This piece joins a controller's front panel to its case. In a rack the 8 kg case hangs from that panel, its centre of mass 200 mm behind. Datum: middle of the case's lower front edge; x across, z up, depth rearward.

Requirements:
- Front panel lies on the front face, with M4 studs at x ±88, z 15.75 and 95.75, and at x ±17, z 103.5.
- Boards on the panel reach back through this piece: 158 wide, 80 high, centred at z 55.75.
- Floor: underside z 2.4, M3 threads at x ±33 and ±84, depth 10.
- Side panels, inner faces 193 apart: M4 screws at depth 10, z 30, and depth 27, z 84.
- Cover: M4 screws at depth 27, z 100 each side, and on top at x 0, depth 9, underside z 108.8.
- Side vents start at depth 20 and end at z 70; keep them open.
- 2,000 a year.

Hanging puts 8 x 9.81 x 0.2 = 16 N·m into this joint, about 150 N of pull near the top edge. A bent wall of 1.2 mm DC01 steel, zinc-plated for earth contact, carries it into the floor, sides and cover.

The window is 162 x 84 mm, 2 mm clear of the boards all round. Two studs sit close beside the top tab, so that the tab's pull goes into the panel and does not bend the narrow strip above the window.

The side flanges have two lengths. Below z 76 they are 18 mm and stop short of the vents. Above it they grow to 35 mm to reach the screws at depth 27. The seven M4 threads are collars drawn from the sheet. Slots each side of the 20 mm tab let it bend freely. The strength of the hanging joint is to be tested.

CAD program (build123d, mm):

```python
"""Front frame. The origin is the middle of the case's lower rear edge, x across, y forward, z up:
the front face lies at y = 400, and the brief's depth is 400 - y."""

import math
from build123d import *

W, L, H = 196, 400, 110
T, R = 1.2, 1  # sheet, inner bend radius
PLAY = 0.3  # inside each flank of the cover, for the coat and the bends
INNER = W / 2 - T - PLAY  # half the width between the side panels
RELIEF = R + 1.5 * T  # from a flange's outer face to the end of its relief
FLANGE, TAB, TAB_SLOT, TAB_TOP = 18, 20, 2, H - T - 0.2  # the end walls' flanges, top tab and top edge
TRAY_Z = 2 * T
FRAME_FLANGE, FRAME_STEP = 35, 76  # above the vents the front frame's flanges reach the first side screws
COLLAR = 1.1  # height of the drawn and tapped collars
CLEAR = {3: 3.4, 4: 4.5}
TOP_HEAD = (7.6, 1.5)
PANEL_Z = (H + TOP_HEAD[1]) / 2  # case and top screws, 111.5 in all, pass between IEC 60297-3 rails 112 apart
FRAME_WINDOW = (162, 84)
STUD_PITCH = (176, 80)
TAB_STUDS = [(-17, 103.5), (17, 103.5)]  # take the top tab's pull when the case hangs in a rack


def grid(xs, ys):
    return [(x, y) for x in xs for y in ys]


def corners(at, dx, dy):
    return grid((at[0] - dx / 2, at[0] + dx / 2), (at[1] - dy / 2, at[1] + dy / 2))


def top(x, y, z):
    return Location((x, y, z))


def under(x, y, z=TRAY_Z):
    return Location((x, y, z), (180, 0, 0))


def rear(x, z, y=0):
    return Location((x, y, z), (90, 0, 0))


def flanks(points):
    return [Location((s * INNER, y, z), (0, 90 * s, 0)) for y, z in points for s in (-1, 1)]


def raised(seats, height):
    return [seat * Pos(0, 0, height) for seat in seats]


SIDE_Y, COVER_Z, SIDE_Z = [10 + 121 * k for k in range(4)], 100, 84
FRONT_LOW = (L - 10, 30)
FRONT_TAB = top(0, L - 9, H - T)
REAR_SEATS, BULKHEAD_SEATS, DECK_SEATS, FRAME_SEATS = (flanks(grid([y], (SIDE_Z, COVER_Z))) for y in SIDE_Y)
FRAME_M4 = flanks([FRONT_LOW]) + FRAME_SEATS + [FRONT_TAB]
TRAY_SEATS = [under(x, y) for y in (10, L - 10) for x in (-84, -33, 33, 84)]
STUD_SEATS = [rear(*p, L) for p in corners((0, PANEL_Z), *STUD_PITCH) + TAB_STUDS]
UP = (Align.CENTER, Align.CENTER, Align.MIN)
DOWN = (Align.CENTER, Align.CENTER, Align.MAX)


def section(*points):
    """Section of bent sheet along its middle line."""
    with BuildSketch() as sheet:
        with BuildLine():
            FilletPolyline(*points, radius=R + T / 2)
        trace(line_width=T)
    return sheet.sketch


def channel(half, base, rim):
    """U section: half its outer width, its outer face, the edge of its rims."""
    x, y = half - T / 2, base + math.copysign(T / 2, rim - base)
    return section((-x, rim), (-x, y), (x, y), (x, rim))


def holes(seats, d, reach=8):
    with Locations(*seats):
        Cylinder(d / 2, 2 * reach, mode=Mode.SUBTRACT)


def collars(seats, d):
    """Tapped collars, drawn out of the back of the sheet."""
    with Locations(*raised(seats, -T)):
        Cylinder((d + T) / 2, COLLAR, align=DOWN)
    holes(seats, d, T + COLLAR)


def end_wall(tab_x, reach=FLANGE):
    """A wall with two side flanges, a foot flange and a top tab, all towards +y."""
    half, low, high = INNER - RELIEF, T + RELIEF, H - T - RELIEF
    with BuildPart() as wall:
        with BuildSketch(Plane.YZ):
            add(section((T / 2, TAB_TOP), (T / 2, 1.5 * T), (FLANGE, 1.5 * T)))
        extrude(amount=half, both=True)
        with BuildSketch(Plane.XY.offset(low)):
            add(channel(INNER, 0, reach))
        extrude(amount=high - low)
        with Locations((tab_x, 0, high)):
            Box(TAB + 2 * TAB_SLOT, FLANGE, RELIEF, align=UP, mode=Mode.SUBTRACT)
        with BuildSketch(Plane.YZ.offset(tab_x)):
            add(section((T / 2, high), (T / 2, H - 1.5 * T), (FLANGE, H - 1.5 * T)))
        extrude(amount=TAB / 2, both=True)
    return wall.part


with BuildPart() as frame:
    add(Location((0, L, 0), (0, 0, 180)) * end_wall(0, FRAME_FLANGE))
    with Locations((0, L - FLANGE, 0)):
        Box(W, FRAME_FLANGE, FRAME_STEP, align=(Align.CENTER, Align.MAX, Align.MIN), mode=Mode.SUBTRACT)
    with Locations(rear(0, PANEL_Z, L)):
        Box(*FRAME_WINDOW, 2 * T, mode=Mode.SUBTRACT)
    holes(STUD_SEATS, CLEAR[4])
    holes(TRAY_SEATS[4:], CLEAR[3])
    collars(FRAME_M4, 4)

result = frame.part
```
